Background: a drone's deck runs forward as a thin nose under the camera. Twigs that slide along its underside would catch on two screw heads. A bumper under the nose should meet them first.

Datum: midway between the two fixing holes, on the deck's underside; forward is -y, mm.
- Deck: 2 thick and about 36 wide here, with two 2.7 holes at x = ±4.5.
- Camera: directly above both holes. It comes out first, by four screws in its sides.
- Screw heads to shield: 3.8 across and 2 high, at (±14.9, 8.2). A driver must still reach them from below.
- Push: 20 N from the front, at the bumper's lowest edge.
- It must come off from above, without reaching under the nose.
- It should be light, and cheap enough to throw away.
- 150 a year.

A throwaway piece at 150 a year does not earn a mould, so it is sintered in PA12 powder.

The block is 35 mm wide, 9.5 mm long and 7.6 mm high. It hangs well below the 2 mm screw heads and covers their whole width: the heads reach x = ±16.8 and the block ±17.5. A 30 mm block would end at ±15, and a twig could still catch the outer 1.8 mm of each head. At 35 mm the block still fits under the deck, about 0.5 mm inside each edge. Its back ends 3.25 mm behind the fixing holes, about 3 mm short of the heads, so a driver still gets in.

Two 1.7 mm pilots, 6 mm deep, take 2.2 mm tapping screws from above. A 6.5 mm screw through the 2 mm deck goes 4.5 mm in; the last 1.8 mm is its point, so 2.7 mm of full thread bites. A 20 N push at the lowest edge tips the block about its back edge: 20 × 7.6 / 3.25 = 47 N, or about 23 N a screw, which is light for that depth.

The front has a 1.5 mm deep panel inside a 1.3 mm rim, and two 4 mm bores, 7.5 mm deep, that stop 2 mm from the back. The lower and upright edges are rounded by 0.6 mm.

The model, in CadQuery:

```python
"""Nose block. The origin is the middle of its underside, 1.5 mm ahead of the brief's datum and 7.6 mm below it; z points up."""

import cadquery as cq

BLOCK_W = 35  # covers the screw heads behind it, which reach x = ±16.8
BLOCK_L = 9.5
BLOCK_H = 7.6
BLOCK_SCREW_X = 4.5


def pair(x, y):
    return [(x, y), (-x, y)]


front = cq.Workplane("XZ", origin=(0, -BLOCK_L / 2, BLOCK_H / 2))
recess = (
    front.rect(BLOCK_W - 2.6, BLOCK_H - 2.6)
    .extrude(-1.5)
    .edges("|Y")
    .fillet(0.6)
)
block = (
    cq.Workplane("XY")
    .box(BLOCK_W, BLOCK_L, BLOCK_H, centered=(True, True, False))
    .edges("|Z or <Z")
    .fillet(0.6)
    .cut(recess)
    .copyWorkplane(front)
    .pushPoints(pair(BLOCK_W / 2 - 4.2, 0))
    .hole(2 * 2, BLOCK_L - 2)
    .copyWorkplane(cq.Workplane("XY", origin=(0, 0, BLOCK_H)))
    .pushPoints(pair(BLOCK_SCREW_X, 1.5))
    .hole(2 * 0.85, BLOCK_H - 1.6)  # pilots for the tapping screws
)

result = block
```
